This cover closes the battery bay under the chest of a small toy robot; 200,000 are needed a year. Positions are from the floor (z), the mid-plane (x) and the wheel axle (y, rear positive). It fills an opening in the front body shell, 60.4 mm wide and up to z 16.5, and continues the curved skin, 18 to 26 mm ahead of the axle, and the underside, at about z 7 in the middle, back to y 0. Inside the shell are two ledges at x ±21.6, z 16.7 to 18.2, with rear edges at y -22.1. Just above the opening the shell has a window, 29 mm long and from z 17.5 to 20.1, which the cover must back. An M2 nut sits at x 0, y 3.8 in a lug whose underside is at z 9.2; the rear shell's floor has an 8.4 mm wide notch there. The cell cartridge's end runs from y -1.4, z 9.6 to y -12.9, z 13.6, and its clips push it down with about 4 N. The cover must need a tool, keep its screw, let no wire reach the cells and survive a 0.9 m drop.

One screw and two hooks hold the cover, so a single tool opens it. The hooks reach 1.5 mm over the ledges; the cover is hung on them and swung shut. A tongue 1.3 mm thick stands behind the shell's edge above the opening and backs the window there.

Black ABS, injection moulded, suits a curved skin with hooks at this volume. The skin is 1.6 mm thick. The screw's ear is 8 mm wide and 2.5 mm thick, recessed below for the head and above for a retaining washer, which leaves a 1.1 mm web between them. Its top bears on the nut's lug, so tightening does not bend the cover.

Two ribs at x ±7.2 follow the slope of the cartridge's end and keep it on its clips. The twelve decorative slots are blind: 1.4 mm deep over a 1 mm floor, so a wire pushed in stops there.

The part in build123d (millimetres):

```python
"""Cell cover."""

import functools
import math
from build123d import *

DRAFT = 0.6                                    # degrees, on bosses and ribs
SLOPE = math.tan(math.radians(DRAFT))
SIDES = (1, -1)                                # the robot's left, and its right
WALL, AXLE_Z, BODY_X = 1.8, 28, 33.3
CHEST_ROWS = [
    (2.2, BODY_X, 33.1, 6.5, 28.5, 7, 22, 10.5, 12), (6, BODY_X, 33, 15, 28.5, 15.2, 22, 17.3, 18.3),
    (12, BODY_X, 32.9, 21.3, 28.5, 21.5, 22, 23, 23.7), (20, BODY_X, 32.8, 25.4, 28.5, 25.6, 22, 26.8, 27.5),
    (28, BODY_X, 32.8, 26.6, 28.5, 26.8, 22, 28, 28.6), (35, BODY_X, 32.8, 25.7, 28.5, 25.9, 22.5, 27.3, 28.1),
    (41, BODY_X, 32.8, 23.2, 28.5, 23.6, 23, 26, 27), (46, BODY_X, 32.9, 19.6, 28, 20.5, 24, 24.2, 25.5),
    (51, 33, 32.6, 13.5, 28, 16, 24.5, 22, 23.5), (56, 31.6, 31, 7, 28.3, 12.3, 24.5, 19.7, 21),
    (61, 29.9, 29.5, 6, 27.9, 10.7, 23.5, 17.2, 18.4), (65, 28.8, 28.5, 5, 27, 9.6, 22.6, 15.3, 16.5),
    (73, 27.6, 27.3, 4.5, 26, 8.5, 21.6, 13.4, 14.5)]
BACK_ROWS = [(*front[:2], *row) for front, row in zip(CHEST_ROWS, [
    (33.1, 6.5, 28.5, 8, 20, 11, 12), (33, 15, 28.5, 17.5, 20, 21, 22), (32.9, 21.5, 28.5, 24.5, 20, 28.5, 30),
    (32.8, 26, 28.8, 29.5, 20, 34.5, 36), (32.8, 27.8, 29, 32, 20, 37.5, 39.3), (32.8, 28.3, 29, 33, 20, 38.8, 40.6),
    (32.8, 28.3, 29, 33.3, 20, 39.4, 41.1), (32.8, 28, 29, 33.4, 20, 39.6, 41.3), (32.5, 27.6, 28.7, 33.5, 20, 39.8, 41.4),
    (31.1, 27, 28, 33.6, 20, 39.9, 41.5), (29.4, 26.6, 26.9, 33.7, 20, 40, 41.5), (28.3, 26.3, 26.1, 33.8, 19.6, 40, 41.5),
    (27.1, 25.6, 25, 33.6, 19, 39.8, 41.3)])]
ARCH = [(0, 6.6), (14, 6.4), (23, 5.5), (28, 4.1), (33, 2), (37, -0.3)]      # x, z of the underside
ARCH_RISE = {-1: 0.025, 1: 0.012}              # toward the front and the rear
DECK_Z = 71.5
DECK_T = 1.6
COVER_X, COVER_TOP, COVER_R, COVER_GAP = 30.2, 16.3, 9, 0.2
SLOT_COUNT, SLOT_PITCH, SLOT_W, SLOT_Y, SLOT_TOP = 12, 3.6, 1.7, (-23.2, -13), 14.6
SLOT_DEPTH, SLOT_FLOOR = 1.4, 1                # blind, so that no wire reaches the cells
GRIP_L, GRIP_Z, GRIP_H = 29, 17.5, 2.6         # window over the cover, in which its tongue shows
TONGUE_Y, TONGUE_T = -23.6, 1.3
LEDGE_X, LEDGE_Y, LEDGE_Z, NOSE_T, NOSE_GRIP, NOSE_PLAY = 21.6, -22.1, (16.7, 18.2), 1.6, 1.5, 0.2       # the cover's two hooks
COVER_SCREW_Y = 3.8
COVER_SEAT_Z = 7.6
COVER_EAR_W = 8
COVER_EAR_Z = 9.2
BAY_LEAN = 20
TRAY_Y = 26.2
TRAY_AT = (5, 8.4)


def rod(start, end, d, d_end=None):
    """A cylinder or cone between two points."""
    start, end = Vector(start), Vector(end)
    place, length = Plane(start, z_dir=end - start), (end - start).length
    return Solid.make_cylinder(d / 2, length, place) if d_end is None else Solid.make_cone(d / 2, d_end / 2, length, place)


def rib(xs, ys, zs, pull=1):
    """A box that holds its size at the first value along the pull (0, 1, 2 for x, y, z), drafted to the second."""
    spans, ends = [xs, ys, zs], []
    a, b = (k for k in range(3) if k != pull)
    for level in spans[pull]:
        more, corners = SLOPE * abs(level - spans[pull][0]), []
        for i, j in ((0, 0), (1, 0), (1, 1), (0, 1)):
            corner = {pull: level, a: sorted(spans[a])[i] + more * (2 * i - 1), b: sorted(spans[b])[j] + more * (2 * j - 1)}
            corners.append([corner[k] for k in range(3)])
        ends.append(Wire.make_polygon(corners))
    return Solid.make_loft(ends, ruled=True)


def side_prism(points, xs):
    """An outline in y and z, drawn along x."""
    return Solid.extrude(Face(Wire.make_polygon([(xs[0], y, z) for y, z in points])), (xs[1] - xs[0], 0, 0))


def belt(circles, z, more=0.0):
    """The taut outline round circles (x, y, radius), given anticlockwise."""
    circles = [(Vector(x, y, z), r + more) for x, y, r in circles]
    normals = [math.atan2((q - p).Y, (q - p).X) - math.acos((r - s) / (q - p).length) for (p, r), (q, s) in zip(circles, circles[1:] + circles[:1])]
    on = lambda circle, angle: circle[0] + Vector(math.cos(angle), math.sin(angle)) * circle[1]
    edges = []
    for k, circle in enumerate(circles):
        start, sweep = normals[k - 1], (normals[k] - normals[k - 1]) % math.tau
        edges.append(Edge.make_three_point_arc(*(on(circle, start + sweep * f) for f in (0, 0.5, 1))))
        edges.append(Edge.make_line(on(circle, normals[k]), on(circles[(k + 1) % len(circles)], normals[k])))
    return Wire(edges)


def pad(circles, tip, root, more=0.0, place=Plane.XY):
    """That outline as a solid, true at the level tip and drafted to the level root."""
    ends = [belt(circles, tip, more), belt(circles, root, more + SLOPE * abs(root - tip))]
    return Solid.make_loft([place * end for end in ends], ruled=True)


def front_pad(circles, tip, root, more=0.0):
    """The same for circles (x, z, radius), drawn along y."""
    return pad(circles, -tip, -root, more, Plane.XZ)


def eased(rows, count):
    """Rows at even steps, on curves that pass through the given ones and never overshoot them."""
    steps = [math.hypot(b[0] - a[0], max(abs(v - u) for u, v in zip(a[1:], b[1:]))) for a, b in zip(rows, rows[1:])]
    rates = [[(v - u) / h for u, v in zip(a, b)] for a, b, h in zip(rows, rows[1:], steps)]
    slopes = [rates[0], *([2 * p * q / (p + q) if p * q > 0 else 0 for p, q in zip(a, b)] for a, b in zip(rates, rates[1:])), rates[-1]]
    out = []
    for i in range(count):
        s, k = i * sum(steps) / (count - 1), 0
        while k < len(steps) - 1 and s > steps[k]:
            s, k = s - steps[k], k + 1
        t, h = s / steps[k], steps[k]
        out.append([(1 + 2 * t) * (1 - t) ** 2 * a + t * (1 - t) ** 2 * h * p + t * t * (3 - 2 * t) * b + t * t * (t - 1) * h * q
                    for a, b, p, q in zip(rows[k], rows[k + 1], slopes[k], slopes[k + 1])])
    return out


def sunk(net, depth):
    """Sections (level, anticlockwise corners) moved into their solid by depth, square to its skin."""
    out = []
    for k, (level, points) in enumerate(net):
        (h0, below), (h1, above) = net[max(k - 1, 0)], net[min(k + 1, len(net) - 1)]
        sides = [(b - a).normalized().cross(Vector(0, 0, 1)) for a, b in zip(points, points[1:] + points[:1])]
        mitres = [(a + b) / (1 + a.dot(b)) for a, b in zip(sides[-1:] + sides, sides)]
        slopes = [m.normalized().dot(b - a) / (h1 - h0) for m, a, b in zip(mitres, below, above)]
        mean = sum(slopes) / len(slopes)
        lift = depth * mean / math.hypot(1, mean)
        out.append((level + lift, [p - m * (depth * math.hypot(1, s) - s * lift) for p, m, s in zip(points, mitres, slopes)]))
    return out


def curve(corners):
    """The smooth curve that a polygon guides."""
    spans = len(corners) - 3
    return Edge.make_bspline(corners, [0] * 3 + [k / spans for k in range(spans + 1)] + [1] * 3, 3)


def torso_corners(row):
    z, half, *pairs, middle = row
    right = [(half, -20), (half, 0), *zip(pairs[::2], pairs[1::2]), (0.4 * pairs[4], middle)]
    return z, [Vector(*p) for p in right + [(-x, y) for x, y in right[::-1]]]


def torso_curve(z, corners, way, past=0.0):
    seam, edge, valley, corner, middle = corners[1:6]
    seam, edge = Vector(seam.X, -past), Vector(min(edge.X, seam.X - 0.2 - 0.008 * edge.Y), edge.Y)      # the sides keep their draft
    right = [seam, (seam + edge) / 2, seam + (edge - seam) * 0.9, edge, edge + (valley - edge) * 0.35, valley, corner, middle]
    return curve([(p.X, way * p.Y, z) for p in right] + [(-p.X, way * p.Y, z) for p in right[::-1]])


@functools.cache
def torso(way, depth=0.0):
    """Drum and torso in front of the seam (-1) or behind it (1). Sunk by depth, it runs a little past the seam."""
    net = [torso_corners(row) for row in eased(CHEST_ROWS if way < 0 else BACK_ROWS, 16)]
    lines = [torso_curve(z, corners, way, 0.5 * (depth > 0)) for z, corners in sunk(net, depth)]
    return Solid.make_loft([Wire([line, Edge.make_line(line @ 1, line @ 0)]) for line in lines])


@functools.cache
def arch(way, lift=0.0):
    """All that lies under the body's arched underside."""
    def section(y):
        top = [Vector(x, way * y, z + lift + y * ARCH_RISE[way]) for x, z in [(-x, z) for x, z in ARCH[:0:-1]] + ARCH]
        down = Vector(0, 0, -15)
        return Wire([Edge.make_spline(top), *Wire.make_polygon([top[-1], top[-1] + down, top[0] + down, top[0]], close=False).edges()])
    return Solid.make_loft([section(-5), section(60)], ruled=True)


def over_deck(way, drop=0.0):
    return side_prism([(way * y, DECK_Z - drop - y * SLOPE + up) for y, up in ((-5, 0), (60, 0), (60, 20), (-5, 20))], (-40, 40))


def cover_outline(more=0.0, ys=(2, -35)):
    """The cell cover as seen from the front, drawn along y."""
    x = COVER_X - COVER_R - 0.2
    return front_pad([(-x - 0.9, -8, COVER_R), (x + 0.9, -8, COVER_R), (x - 0.3, COVER_TOP - COVER_R - 0.3, COVER_R), (-x + 0.3, COVER_TOP - COVER_R - 0.3, COVER_R)], *ys, more)


@functools.cache
def chest_skin():
    return torso(-1) - arch(-1) - over_deck(-1)


@functools.cache
def chest_room(depth=WALL):
    return torso(-1, depth) - arch(-1, depth) - over_deck(-1, depth * DECK_T / WALL)


GEARBOX = Plane((0, 0, AXLE_Z), (0, math.cos(math.radians(BAY_LEAN)), -math.sin(math.radians(BAY_LEAN))), (1, 0, 0))


def from_gearbox(x, y, z=0.0):
    return GEARBOX.from_local_coords((x, y, z))


def cover_ear(more=0.0, zs=(5, COVER_EAR_Z)):
    return Solid.extrude(Face(belt([(0, 0.4, COVER_EAR_W / 2 + more), (0, COVER_SCREW_Y, COVER_EAR_W / 2 + more)], zs[0])), (0, 0, zs[1] - zs[0]))


def cover_slots(more=0.0):
    places = [(k - (SLOT_COUNT - 1) / 2) * SLOT_PITCH for k in range(SLOT_COUNT)]
    return [pad([(x, SLOT_Y[0] + 1 + abs(x) / 40, SLOT_W / 2), (x, SLOT_Y[1], SLOT_W / 2)], SLOT_TOP, 4, more) - chest_room(SLOT_DEPTH + more) for x in places]


@functools.cache
def make_cell_cover():
    low, high = (from_gearbox(x, TRAY_AT[1] - TRAY_Y - 0.1) for x in (TRAY_AT[0] - 1, TRAY_AT[0] - 7))
    with BuildPart() as cover:
        add(chest_skin())
        add(cover_outline(ys=(-COVER_GAP, -35)), mode=Mode.INTERSECT)
        with BuildPart(mode=Mode.PRIVATE) as room:
            add(chest_room(WALL - 0.2))
            reach = SLOT_COUNT * SLOT_PITCH / 2 + 0.3
            add(rib((-reach, reach), (-30, SLOT_Y[1] + 2), (SLOT_TOP + 1, 4), 2) - chest_room(SLOT_DEPTH + SLOT_FLOOR), mode=Mode.SUBTRACT)
            for s in SIDES:                    # ribs that hold the cartridge against its clips
                seat = side_prism([(high.Y - 1, 0), (low.Y + 1, 0), (low.Y, low.Z), (high.Y, high.Z)], (-20, 20))
                add(seat & rib((s * 2 * SLOT_PITCH - 0.55, s * 2 * SLOT_PITCH + 0.55), (-20, 0), (14, 5), 2), mode=Mode.SUBTRACT)
        add(room.part, mode=Mode.SUBTRACT)
        add(rib((-GRIP_L / 2 - 1, GRIP_L / 2 + 1), (TONGUE_Y, TONGUE_Y + TONGUE_T), (GRIP_Z + GRIP_H + 0.5, 11), 2) & torso(-1, 0.6))
        neck, tip, under = LEDGE_Y + NOSE_PLAY, LEDGE_Y - NOSE_GRIP, LEDGE_Z[1] + NOSE_PLAY
        for s in SIDES:                        # hooks over the shell's ledges
            across = rib((s * (LEDGE_X - NOSE_T / 2), s * (LEDGE_X + NOSE_T / 2)), (-30, -17.2), (under + 2.8, 5), 2)
            add(across & side_prism([(neck, 5), (-10, 5), (-10, 25), (tip + 0.6, 25), (tip, under + 0.3), (tip + 0.3, under), (neck, under)], (-40, 40)) & chest_room(WALL / 2))
            add(across & chest_room(WALL / 2) & cover_outline(ys=(-COVER_GAP, -35)))
        add(cover_ear(zs=(ARCH[0][1] + 0.1, COVER_EAR_Z)))
        add(rod((0, COVER_SCREW_Y, 5), (0, COVER_SCREW_Y, COVER_SEAT_Z), 4.6), mode=Mode.SUBTRACT)
        add(rod((0, COVER_SCREW_Y, COVER_EAR_Z - 0.5), (0, COVER_SCREW_Y, 12), 4.6), mode=Mode.SUBTRACT)
        add(rod((0, COVER_SCREW_Y, 5), (0, COVER_SCREW_Y, 12), 2.5), mode=Mode.SUBTRACT)
        add(cover_slots(), mode=Mode.SUBTRACT)
    return cover.part


result = make_cell_cover()
```
